Please design the stand-off that holds a pillar's long sheet cover clear of the machinery behind it.

It stands on a flat steel guideway 99.5 mm wide, on the way's centre line. The cover's inner face lies 100 mm from the way's face. The sheet is 2 mm thick and comes off for service, held by M8 screws 16 mm long.

One cover weighs 59 kg and hangs on four stand-offs. Someone may also lean on one of them with 500 N. The place is wet with stone slurry. A machine has eight, so 48 a year.

The distance is given, so the piece is a plain round bar 100 mm long with a thread in its outer end. S235 bar is sawn, tapped and painted; its other end is welded to the way.

The worst load is a quarter of the cover plus the leaning person: 145 + 500 = 645 N at 100 mm, or 65 N m. A 30 mm bar has a section modulus of 2,651 mm³, so the stress at the weld is 24 MPa. The diameter leaves almost 35 mm of the way free on each side for the weld.

The M8 thread is 20 mm deep. The screw reaches 14 mm into it past the sheet, so it can't bottom before the cover is tight.

The model, in FreeCAD:

```python
"""Shield post."""

import math
import FreeCAD as App
import Part
from FreeCAD import Vector

VALVE_THREAD = 26.44
PITCHES = {4: 0.7, 6: 1, 8: 1.25, 10: 1.5, 12: 1.75, 16: 2, 18: 1, 20: 2.5, 24: 3, VALVE_THREAD: 1.814}
TAP_DRILL = {4: 3.3, 6: 5, 8: 6.8, 10: 8.5, 12: 10.2, 16: 14, 18: 17, 20: 17.5, 24: 21, VALVE_THREAD: 24.5}
SHIELD_POST = (30, 100)


def drilled(shape, d, depth, *places):
    """Blind holes that end in the drill's point; each place looks out of its hole."""
    point = d / 2 / math.tan(math.radians(59))
    bore = Part.makeCylinder(d / 2, depth, Vector(0, 0, 0), Vector(0, 0, -1))
    tip = Part.makeCone(d / 2, 0, point, Vector(0, 0, -depth), Vector(0, 0, -1))
    drill = bore.fuse(tip)
    for place in places:
        shape = shape.cut(drill.transformed(place.toMatrix()))
    return shape


def tapped(shape, d, depth, *places):
    """Blind threads, drilled three pitches deeper."""
    shape = drilled(shape, TAP_DRILL[d], depth + 3 * PITCHES[d], *places)
    thread = Part.makeCylinder(d / 2, depth, Vector(0, 0, 0), Vector(0, 0, -1))
    for place in places:
        shape = shape.cut(thread.transformed(place.toMatrix()))
    return shape


piece = Part.makeCylinder(SHIELD_POST[0] / 2, SHIELD_POST[1])
piece = tapped(piece, 8, 20, App.Placement(Vector(0, 0, SHIELD_POST[1]), App.Rotation()))

result = piece
Part.show(result)
```
